Inside a rivet gun's nose, a sliding case closes two jaws on the rivet's mandrel and pulls. The nose bore is 16 mm, widening to 16.4 mm at the rear; the case slides 8 mm in it and rocks half a degree. From the case's front face as datum, a pull rod with an M12 x 1 thread 6.5 mm long seats its shoulder 30 mm behind. The jaws are 13 mm long together with coned backs of 28° included angle, 5.2 mm across at the front and 8.6 mm at the rear. They must be able to move back 3.7 mm and spread by 0.9 mm each, and a 10.7 mm pusher follows behind them. A 5 mm tail enters from the front to spread them. Pull is 8 kN at proof. For cleaning, the case comes off with a spanner that has a 10.3 mm hexagon hole. The yearly number is 50,000.

The jaws wedge outward with more force than they pull, and they slide in the cone at every rivet, so the case is 42CrMo4, hardened to 50 HRC and ground in the cone.

Everything inside narrows toward the front. A cup can therefore be cold formed over one coned punch: an 11 mm bore that clears the pusher and a 28° cone to match the jaws. The floor is then pierced with a 6.4 mm mouth that lets the spreading tail in. The cone starts 3 mm behind the front and ends at 12.2 mm, long enough for the jaws to move back and spread.

Outside it is 15.6 mm, loose enough in the bore to rock. The wall is 2.3 mm round the bore and thickens along the cone. At the thread 1.8 mm remains, which carries 8000/78 = 103 MPa. A 10 mm hexagon, 2 mm long, at the front takes the spanner.

The part in FreeCAD (millimetres):

```python
"""Jaw case."""

from math import cos, radians, sin, tan

import FreeCAD as App
import Part
from FreeCAD import Vector


def slope(angle):
    return tan(radians(angle))


NOSE_BORE = 16
HEX = 10
CONE = 14
CASE_D, CASE_LENGTH, CASE_MOUTH, CASE_FLOOR, CASE_HEX = NOSE_BORE - 0.4, 30, 6.4, 3, 2
ROD_THREAD = 12
ROD_PITCH = 1
CASE_TAPPED = 10
CASE_BORE = ROD_THREAD - ROD_PITCH
CONE_END = CASE_FLOOR + (CASE_BORE - CASE_MOUTH) / 2 / slope(CONE)


def cylinder(diameter, bottom, top):
    return Part.makeCylinder(diameter / 2, top - bottom, Vector(0, 0, bottom))


def cone(bottom_d, top_d, bottom, top):
    return Part.makeCone(bottom_d / 2, top_d / 2, top - bottom, Vector(0, 0, bottom))


def rims(shape, z):
    """Circular edges centred at height z."""
    return [
        edge for edge in shape.Edges
        if isinstance(edge.Curve, Part.Circle) and abs(edge.Curve.Center.z - z) < 1e-6
    ]


wall = cone(HEX + 2, CASE_D, CASE_HEX, CASE_FLOOR).fuse(cylinder(CASE_D, CASE_FLOOR, CASE_LENGTH))
wall = wall.makeFillet(0.3, rims(wall, CASE_LENGTH))
wall = wall.makeFillet(1, rims(wall, CASE_FLOOR))

corner = HEX / 2 / cos(radians(30))
corners = [Vector(corner * cos(radians(a)), corner * sin(radians(a)), 0) for a in range(0, 360, 60)]
hexagon = Part.Face(Part.makePolygon(corners + corners[:1])).extrude(Vector(0, 0, CASE_HEX))

case = hexagon.fuse(wall)
case = case.cut(cylinder(CASE_BORE, CONE_END, CASE_LENGTH))
case = case.cut(cone(CASE_MOUTH, CASE_BORE, CASE_FLOOR, CONE_END))
case = case.cut(cylinder(CASE_MOUTH, 0, CASE_FLOOR))
case = case.cut(cylinder(ROD_THREAD, CASE_LENGTH - CASE_TAPPED, CASE_LENGTH))

result = case
Part.show(result)
```
